Needed: 300 a year of the part that holds a pair of angular-contact bearings in the end plate of a ball screw actuator. Distances are from the bearings' exposed face.

The bearings are 47 mm across. Only the outer ring may be pressed; everything within 38 mm diameter turns. The 25 mm screw passes through the middle. Round the bearings, the end plate's face lies 0.4 mm lower and has four M4 threads, 9 mm deep, on a 56 mm circle. A 66 mm bore surrounds it all.

When the welding caps stick, the screw pulls the bearings outward with up to 5000 N. A buffer ring, 27 mm inside and 39 mm outside, rests on this part. As the nut meets the buffer, its screw heads, on a 51 mm circle, are 11 mm from the bearings; the buffer can then yield up to 6 mm.

This is a loaded ring in a tight space, so it is steel, turned from bar and zinc plated. It is 65 mm across to enter the 66 mm bore, and 5 mm thick, which is all that the nut's screw heads leave once the buffer is crushed.

On the bearing side a recess, 40 mm across and 1 mm deep, keeps it off the turning parts. It bears on the outer ring alone, and the 0.4 mm gap to the end plate means that the screws really clamp the bearings. The 27 mm bore clears the screw by 1 mm all round.

The four M4 holes are countersunk so that no head stands up toward the nut. At 5000 N each screw carries 1250 N, or 142 MPa on its 8.8 mm² stress area. The flat front face gives the buffer its seat.

CAD program (FreeCAD, mm):

```python
"""Bearing retainer."""

import math
import FreeCAD as App
import Part
from FreeCAD import Vector


def polar(r, angles, x=0, y=0):
    return [(x + r * math.cos(math.radians(a)), y + r * math.sin(math.radians(a))) for a in angles]


CLEAR = {3: 3.4, 4: 4.5, 5: 5.5, 6: 6.6, 8: 9, 10: 11, 12: 13.5}
SINK = 2.24  # ISO 10642 head over thread
LEAD_IN = 0.5
HOUSING_BORE = 66
RETAINER_T = 5
RETAINER_SCREWS = polar(28, (45, 135, 225, 315))


def spin(outside, inside=None):
    """Revolves a turned profile about Z; both lists are (radius, z) with z rising."""
    inside = inside or [(0, outside[0][1]), (0, outside[-1][1])]
    points = [Vector(r, 0, z) for r, z in outside + inside[::-1]]
    face = Part.Face(Part.makePolygon(points + points[:1]))
    return face.revolve(Vector(0, 0, 0), Vector(0, 0, 1), 360)


def barrel(d, z0, z1, c=LEAD_IN):
    """A diameter with both ends chamfered; a negative c suits a bore."""
    return [(d / 2 - c, z0), (d / 2, z0 + abs(c)), (d / 2, z1 - abs(c)), (d / 2 - c, z1)]


RETAINER = barrel(HOUSING_BORE - 1, 0, RETAINER_T), [(20, 0), (20, 1), (13.5, 1), (13.5, RETAINER_T)]

part = spin(*RETAINER)

# Countersunk screw holes
r = CLEAR[4] / 2
rim = SINK * 4 / 2
cutter = spin([(r, 0), (r, RETAINER_T - (rim - r)), (rim, RETAINER_T)])
for x, y in RETAINER_SCREWS:
    part = part.cut(cutter.translated(Vector(x, y, 0)))

result = part
Part.show(result)
```
